Close the front end of a control housing that sits under a coolant-wet parts tray, so that it seals and yet opens for service. Heights are from the housing's underside.

- Opening: 457 mm wide between the side walls, from height 1.5 up to two lips at 243.5. The lips are 20 mm wide, measured from the outside; between them the tray's bed closes the top at 245.
- The walls are 1.5 mm sheet, 460 mm over the outside. They have 5.5 mm holes 11.5 mm behind their front edges: two in the floor, 190 either side of the middle, and one in the left wall at height 210.
- Controls on a plate 400 mm wide slide out here. They run on 230 V, so whatever closes the end needs an earth lead of its own, on an M4 weld stud.
- Seal: sponge strip, 3 and 5 mm thick, to be squeezed by about a third.
- 120 a year.

A flat lid would have to seal against the thin edges of the sheet. A pan that plugs the opening seals against the walls' inner faces instead, and its flanges make it stiff.

It is 1.5 mm DC01, laser cut, with four flanges 23 mm deep folded inwards and the corners welded up. If the flanges stopped where the bends have to, their ends would stand 4.2 mm apart at each corner, which is too wide a gap to weld in 1.5 mm sheet. Clear of the bends, each flange therefore runs 2.8 mm further at both ends, which leaves 0.3 mm between the inner edges. At the bends a hole about 3 mm square is left in each corner, before the strip; it is filled with weld over a copper backing, or coolant gets in. The pan measures 453 x 238 mm. That leaves 2 mm to walls, floor and lips, where the 3 mm strip goes, and 3.5 mm between the lips for the 5 mm strip. Both are squeezed by about a third.

Three clinch nuts sit in the flanges behind the housing's holes. Their bodies stand 2 mm outside, so a tightened screw stops at the right gap and can't crush the seal. The earth stud is welded to the pan's inner face, 160 mm left of the middle at height 110; the program leaves it out. With the mains cut off ahead of the housing, the servo drives left to discharge for as long as their labels say, three screws out and the earth lead off its stud, the whole end is open, and the control plate can be unscrewed and drawn out.

The part in FreeCAD (millimetres):

```python
"""Housing front. A pan that plugs the housing's end; with it off, the control plate slides out.
Its y = 0 is the pan's outer face, which stands 1.5 mm before the walls' front edges."""

import FreeCAD as App
import Part
from FreeCAD import Vector

CLINCH = {5: (6.4, 8.7, 2), 6: (8.7, 11, 4)}  # hole, body, height
SHEET = 1.5
HOUSING_W = 460
HOUSING_H = 245
GASKET_GAP = 2
PAN_FLANGE, PAN_SCREW_IN, PAN_SCREW_SPAN, PAN_SCREW_Z = 23, 13, 380, 210
PAN_HALF, PAN_LOW, PAN_TOP = HOUSING_W / 2 - SHEET - GASKET_GAP, SHEET + GASKET_GAP, HOUSING_H - SHEET - GASKET_GAP


def block(half, low, top, y, way, r):
    """A block from y to the flanges' ends, its front edges that run along way rounded."""
    box = Part.makeBox(2 * half, PAN_FLANGE - y, top - low, Vector(-half, y, low))
    edges = [e for e in box.Edges
             if abs(e.CenterOfMass.y - y) < 1e-6
             and e.tangentAt(e.FirstParameter).cross(way).Length < 1e-6]
    return box.makeFillet(r, edges)


# How far the flanges stop short of the pan's corners, at the bends and beyond them; the corners are welded up after folding
relief, setback = 3 * SHEET, SHEET + 0.2

low, top = PAN_LOW + relief, PAN_TOP - relief
upright = Vector(0, 0, 1)
sides = block(PAN_HALF, low, top, 0, upright, 2 * SHEET).cut(
    block(PAN_HALF - SHEET, low, top, SHEET, upright, SHEET))

half = PAN_HALF - relief
across = Vector(1, 0, 0)
ends = block(half, PAN_LOW, PAN_TOP, 0, across, 2 * SHEET).cut(
    block(half, PAN_LOW + SHEET, PAN_TOP - SHEET, SHEET, across, SHEET))

# beyond the bends the flanges run on, until their inner edges nearly meet
flanges = []
run = PAN_FLANGE - 2 * SHEET
for x in (-PAN_HALF, PAN_HALF - SHEET):
    flanges.append(Part.makeBox(SHEET, run, PAN_TOP - PAN_LOW - 2 * setback,
                                Vector(x, 2 * SHEET, PAN_LOW + setback)))
for z in (PAN_LOW, PAN_TOP - SHEET):
    flanges.append(Part.makeBox(2 * (PAN_HALF - setback), run, SHEET,
                                Vector(-PAN_HALF + setback, 2 * SHEET, z)))

front = sides.multiFuse([ends] + flanges).removeSplitter()

# the nuts stand outside the flanges, and set the seal's gap
FRONT_SCREWS = [
    (Vector(-PAN_SCREW_SPAN / 2, PAN_SCREW_IN, PAN_LOW), upright),
    (Vector(PAN_SCREW_SPAN / 2, PAN_SCREW_IN, PAN_LOW), upright),
    (Vector(-PAN_HALF, PAN_SCREW_IN, PAN_SCREW_Z), across),
]
for point, way in FRONT_SCREWS:
    front = front.cut(Part.makeCylinder(CLINCH[5][0] / 2, SHEET, point, way))

result = front
Part.show(result)
```
